Between a metal spigot and a suction cup's bellows we need a carrier that lets both be changed by hand.

Depths are from the underside of the spigot's collar. The spigot is 22 mm across to 1.5 and 18.5 from 2.5, with a sealing rib of 19.3 at 4.8. A barb of 20 mm starts at 8 and the tip is at 12.2. The bellows hangs by a soft rim with a 45.4 mm bore, lying from 9.4 to 11.4. A thin flare on top of the rim, 51 mm across, stands free to 8.1 and must be pressed flat to seal. Inside the bellows, just under the rim, there is room 56 mm across.

The load is 80 N downward at 60 kPa. The bellows can fold up flat against the carrier, and air must still get out. 1,500 a year.

Both joints snap, so one side of each has to give. I mould the carrier in TPU, along its axis, with two side slides for the bellows' groove.

The hub is 8 mm deep, so its end rests on the barb. The barb's ledge is 45 mm², which makes 1.8 MPa at 80 N. A cone from 22 to 18.5 mm leads the barb in, and the spigot's rib presses 0.4 mm into the bore as a seal.

For the bellows there is a groove with a 47 mm root, which keeps the 45.4 mm rim stretched by 3.5%. Below it a 54 mm skirt overlaps the fitted rim by 3.5 mm all round and keeps it from pulling off. The groove's flat roof lies at 8.5 and bends the flare down by 0.4 mm; outside air then presses it tighter.

Twelve notches, 3.5 mm wide, cut the skirt's lower edge and keep air ways open when the cup lies flat. A 3.5 mm web joins hub and rim.

The part in build123d (millimetres):

```python
"""Support. Its origin is on the axis at the roof of the bellows' groove, 8.5 below the underside of the spigot's collar; Z points up to the collar."""

from build123d import *

EDGE = 0.3
PLAY = 0.05
RELEASE = 0.1  # the draft of a short moulded face, as a length
AXIS_Z = 105.5
BOSS_BOTTOM = -25
FITTING_H = 6
SHOULDER_D, SHOULDER_H, SHOULDER_CONE, SHANK_D, HUB_H = 22, 2.5, 1, 18.5, 8  # in the support
COUPLING_D = 47
COUPLING_H = 2
SKIRT_D, SKIRT_H, SKIRT_LAND, SKIRT_END_D, SKIRT_BORE_D = 54, 3, 1.4, 51, 43
NOTCHES, NOTCH_W, NOTCH_H, NOTCH_DRAFT = 12, 3.5, 1, 20
FLARE_ROOM = 0.9
SUPPORT_Z = 66
SUPPORT_TOP_D, SUPPORT_NECK_D, SUPPORT_NECK_H = 40.5, 41.5, 2
SUPPORT_D, SUPPORT_RIM_H, SUPPORT_UNDER_D = 62, 1, 58
HUB_D, HUB_LEAD, HOLLOW_D, SUPPORT_WEB = 28, 4, 35.5, 3.5
FITTING_Z = AXIS_Z + BOSS_BOTTOM
SUPPORT_TOP = FITTING_Z - FITTING_H - SUPPORT_Z


def half_section(corners):
    """A face on Plane.XZ through (radius, height) corners; a third number rounds that corner."""
    with BuildSketch(Plane.XZ) as sketch:
        Polygon(*(corner[:2] for corner in corners), align=None)
        for radius in sorted({corner[2] for corner in corners if len(corner) > 2}):
            vertices = sketch.vertices()
            fillet([vertices.sort_by_distance(corner[:2])[0] for corner in corners if corner[2:] == (radius,)], radius)
    return sketch.sketch


def skirt(rim_top, room=0.0):
    """Corners of a coupling's groove and skirt, from the groove's roof, so much room over the rim, round to the skirt's bore."""
    floor = rim_top - COUPLING_H
    return [(COUPLING_D / 2, rim_top + room), (COUPLING_D / 2, floor), (SKIRT_D / 2, floor - RELEASE, 0.5), (SKIRT_D / 2, floor - SKIRT_LAND),
            (SKIRT_END_D / 2, floor - SKIRT_H), (SKIRT_BORE_D / 2 + EDGE, floor - SKIRT_H)]


def notches(rim_top):
    """Air ways in a skirt, which stay open when the cup is drawn flat."""
    with BuildSketch(Plane.XY.offset(rim_top - COUPLING_H - SKIRT_H)) as sketch:
        with PolarLocations((SKIRT_D + SKIRT_BORE_D) / 4, NOTCHES, start_angle=180 / NOTCHES):
            Rectangle(SKIRT_D - SKIRT_BORE_D, NOTCH_W)
    return sketch.sketch


web, hub_end, step = SUPPORT_TOP - SUPPORT_WEB, SUPPORT_TOP - HUB_H, SUPPORT_TOP - SHOULDER_H + SHOULDER_CONE
cone = [(SUPPORT_TOP_D / 2, SUPPORT_TOP, 0.4), (SUPPORT_NECK_D / 2, SUPPORT_TOP - SUPPORT_NECK_H, 1.5),
        (SUPPORT_D / 2, SUPPORT_RIM_H, 0.3), (SUPPORT_UNDER_D / 2, RELEASE)]
hollow = [(SKIRT_BORE_D / 2, 0), (HOLLOW_D / 2, web, 1), (HUB_D / 2 + EDGE, web, 1), (HUB_D / 2, hub_end, 0.5)]
# A cone leads the fitting's barb into this bore, and its rib presses in and seals it
bore = [(SHANK_D / 2 + PLAY, hub_end), (SHANK_D / 2, SUPPORT_TOP - HUB_LEAD), (SHOULDER_D / 2, step), (SHOULDER_D / 2 + PLAY, SUPPORT_TOP)]
with BuildPart() as support:
    revolve(half_section(cone + skirt(-FLARE_ROOM, FLARE_ROOM) + hollow + bore), Axis.Z)
    extrude(notches(-FLARE_ROOM), NOTCH_H, taper=NOTCH_DRAFT, mode=Mode.SUBTRACT)

result = support.part
```
